- Upper or lower tail surface of a drone that stands on its tail: a stabiliser in flight, a leg on the ground.
- Datum: aircraft axis; r outward, y forward, which is up on the ground.
- It slides onto a 4 mm metal plate with corners (r, y) = (43, 94), (43, 148), (57, 148), (84, 112), (200, 16), (200, -1), (50, 94), tapped M3 at (100, 80) and (178, 24).
- Root fairing on the fuselage: its top runs from r = 45 at y = 32 to r = 84 at y = 135.
- Foot: a 6 mm thick rubber pad, 26 wide and 9 high, with a tongue 20 wide and 11 long. The ground is at y = -76.
- The foot must stand at least 101 mm out, for slopes of 10 degrees. The side legs stand at 262 mm, and the centre of gravity is 532 mm up.
- Touchdown: 1 kN upward on one foot.
- Rain runs in at the root. Room: r up to 475.
- 100 a year.

The metal plate carries the touchdown load, so the fin can be a light shell round it. I print it in PA12, root down, with a 1.2 mm skin and an open root, and paint it.

The foot stands at r = 223. With the side feet at 262 the tipping edge is 170 mm from the axis, so the aircraft tips at about 17.7 degrees. The foot is 23 mm beyond the plate's end and 75 mm below it, so 78 mm away, and the plastic is solid for only 28 mm round it. A strut 4 mm wide between the skins bridges the rest. At y = -40 the strut and 15 mm of skin on each side of it have about 100 mm² (4 x 7.5 + 4 x 15 x 1.2). The strut leans outward by 25 mm in 61, so 1 kN on the foot puts 1.5 kN into it and pulls the trailing edge with 0.7 kN. That gives 15 MPa in the strut, against some 45 for PA12.

A 4.3 mm pocket guides the plate, and two countersunk M3 screws from one side hold the fin. The pad sits in a shoe with 1.5 mm cheeks and a slot 11.2 mm deep, which keeps it from folding sideways.

Water collects at the foot when the aircraft stands. A 3 mm drain on either side of the shoe lets it out, and a 2 mm hole empties the bottom of the plate's pocket.

CAD program (CadQuery, mm):

```python
"""Fin."""

import math
import cadquery as cq

FAR = 300  # reach of a cut that goes right through
GAP, BOND = 0.3, 0.2  # play beside a printed piece, and a bond line
TAIL_Y = 190
FACETS = [(0, 25, 17, 23), (32, 38, 39, 42), (135, 70, 78, 78), (TAIL_Y, 90, 103, 92), (262, 104, 116, 94)]  # y; flats at the side, on top, on the diagonal
LINE = 1.2
FOIL_WALL, EDGE = 1.2, 2.6  # skin, and thickness of a trailing edge
WEB_T, WEB_AT = 1, 0.45  # spanwise web, and its share of the chord from the trailing edge
FIN = [(38, 46, 174, 14, 0), (223, -76, 42, 10, 0), (353, 6, 21, 3.2, 0)]
FIN_SEAT = 6  # height of the root fairings
FIN_LINE = [(34, 62), (118, 94)]  # y, span
FIN_PANELS = [[(-36, 187), (-6, 186), (-14, 160)], [(0, 134), (23, 139), (30, 152), (12, 188), (14, 215)]]
FOIL_LINE_DEPTH = 0.3
PAD_T, PAD_W, PAD_DEPTH, PAD_ROOT_W, PAD_ROOT = 6, 26, 9, 20, 11
SHOE = [(PAD_DEPTH, PAD_W, 9.4), (22, 28, 9.4), (44, 14, 6)]  # height over the foot, width, thickness: holds a pad
FOOT_DRAIN_OUT, FOOT_DRAIN_UP = 25, 6  # a drain on each side of a shoe: along the trailing edge, and above it
TANG_DRAIN_D = 2  # from the bottom of a tang's pocket into the room beside it
DRAIN_D = 3  # of the drains beside the shoe
TANG_T = 4
TANG = [(43, 94), (43, 148), (57, 148), (84, 112), (200, 16), (200, -1), (50, 94)]  # span, y
FIN_SCREWS, FIN_SCREW_Z = [(100, 80), (178, 24)], 5.2  # hold a fin on its tang, from outside
SUNK = {3: (6.72, 1.86, 2), 4: (8.96, 2.48, 2.5)}  # ISO 10642
CLEAR = {2.5: 2.9, 3: 3.4, 4: 4.5}


def plate(points, thick, grow=0.0):
    """A plate with the given outline (span, y), centred on the middle plane."""
    rim = cq.Workplane("XY", origin=(0, 0, -thick / 2)).polyline(points).close()
    if grow:
        rim = rim.offset2D(grow, "intersection")
    return rim.extrude(thick)


def foil_line(points):
    """A thin wall along a line (y, span) of a fin or pylon."""
    line = [cq.Vector(span, y, 0) for y, span in points]
    if len(line) == 2:
        a, b = line
        side = (b - a).normalized().cross(cq.Vector(0, 0, LINE / 2))
        return plate([a + side, b + side, b - side, a - side], 2 * FAR)
    return cq.Workplane("XY", origin=(0, 0, -FAR)).polyline(line).offset2D(LINE / 2).extrude(2 * FAR)


def countersink(place, d=3, depth=8):
    """The room for a countersunk screw whose head lies at place."""
    head = SUNK[d][0]
    rim = [(0, 4), (head / 2 + 0.1, 4), (head / 2 + 0.1, 0.1), (CLEAR[d] / 2, (CLEAR[d] - head) / 2), (CLEAR[d] / 2, -depth), (0, -depth)]
    return cq.Workplane("XZ").polyline(rim).close().revolve(360, (0, 0, 0), (0, 1, 0)).translate(place)


def foil_section(span, trailing, leading, thickness, height, inset):
    peak = leading - 0.38 * (leading - trailing)
    half, edge = thickness / 2, min(EDGE, 0.8 * thickness) / 2
    if inset:
        end = max(edge, inset + 0.6)
        trailing = peak - (peak - trailing) * math.sqrt((half - end) / (half - edge)) + inset
        leading, half, edge = leading - 1.8 * inset, half - inset, end - inset
    side = [(peak - (peak - trailing) * u, edge + (half - edge) * (1 - u * u)) for u in (1, 0.75, 0.5, 0.25, 0)]
    side += [(peak + (leading - peak) * math.sin(t), half * math.cos(t)) for t in map(math.radians, (20, 40, 58, 74))]
    points = [(span, y, height + h) for y, h in side] + [(span, leading, height)] + [(span, y, height - h) for y, h in side[::-1]]
    points = [cq.Vector(*p) for p in points]
    return cq.Wire.assembleEdges([
        cq.Edge.makeSpline(points, parameters=[float(i) for i in range(len(points))]),
        cq.Edge.makeLine(points[-1], points[0]),
    ])


def foil(rows, inset=0.0):
    """A wing, fin or pylon through its rows; with inset, the room inside it."""
    return cq.Workplane(obj=cq.Solid.makeLoft([foil_section(*row, inset) for row in rows], True))


def between(a, b, share):
    return tuple(u + (v - u) * share for u, v in zip(a, b))


def web(rows):
    """A thin wall along the span, through its rows."""
    line = [(span, trailing + WEB_AT * (leading - trailing)) for span, trailing, leading, *_ in rows]
    return plate([(x, y + WEB_T) for x, y in line] + line[::-1], 60)


def fin_seat():
    """All that lies under the root of the fin."""
    a, b = FACETS[1], FACETS[2]
    line = [(a[2] + FIN_SEAT + (b[2] - a[2]) * (y - a[0]) / (b[0] - a[0]), y) for y in (0, 175)]
    return plate([(0, 0), *line, (0, 175)], 60)


rows = FIN
crank, foot = rows[1][:2]
tip, lower = TANG[5]
lines = [FIN_LINE, [(foot + 48, crank - 3), (foot + 124, crank - 3)], [(foot + 48, crank - 6), (foot + 68, crank - 34)], *FIN_PANELS]
drains = [
    cq.Vector(crank, foot + FOOT_DRAIN_UP, 0) + cq.Vector(span - crank, trailing - foot, 0).normalized() * FOOT_DRAIN_OUT
    for span, trailing, *_ in (rows[0], rows[2])
]

room = (
    foil([rows[0], rows[1], between(rows[1], rows[2], 0.65)], FOIL_WALL)
    .cut(plate(TANG, 30, 2.5).cut(plate(TANG, 30, -4)))  # channels for the tang's edges
    .cut(cq.Workplane("XY", origin=(0, 0, -15)).pushPoints(FIN_SCREWS).circle(7).extrude(30))
    .cut(cq.Workplane("XY", origin=(crank, foot, -15)).circle(28).extrude(30))  # behind the landing pad
    .cut(plate([(tip - 4, lower), (crank - 2, foot + 15), (crank + 2, foot + 15), (tip, lower + 2)], 30))  # strut from there to the tang
    .cut(web([between(rows[1], rows[2], 0.05), rows[2]]))
)

shoe = (
    cq.Workplane("XZ", origin=(crank, foot, 0))
    .placeSketch(*[
        cq.Sketch().rect(wide, thick).vertices().fillet(1.8).reset().moved(cq.Location((0, 0, -height)))
        for height, wide, thick in SHOE
    ])
    .loft(ruled=True)
)

surface = foil(rows)
for line in lines:
    surface = surface.cut(foil_line(line).cut(foil(rows, FOIL_LINE_DEPTH)))
surface = (
    surface
    .cut(cq.Workplane("XY", origin=(crank, foot - 1, 0)).box(80, PAD_DEPTH + 1, 30, centered=(True, False, True)))
    .union(shoe)
    .cut(room)
    .cut(fin_seat())
    .cut(plate(TANG, TANG_T + GAP, BOND))
    .cut(
        cq.Workplane("XY", origin=(crank, foot + PAD_DEPTH, 0))
        .box(PAD_ROOT_W + 2 * BOND, 2 * (PAD_ROOT + BOND), PAD_T + 2 * BOND)
    )
)
for r, y in FIN_SCREWS:
    surface = surface.cut(countersink((r, y, FIN_SCREW_Z), depth=9))
surface = (
    surface
    .cut(cq.Workplane("XY").pushPoints(drains).circle(DRAIN_D / 2).extrude(15))
    .cut(cq.Workplane("YZ", origin=(tip - 1, lower + TANG_DRAIN_D / 2, 0)).circle(TANG_DRAIN_D / 2).extrude(5))
)

result = surface
```
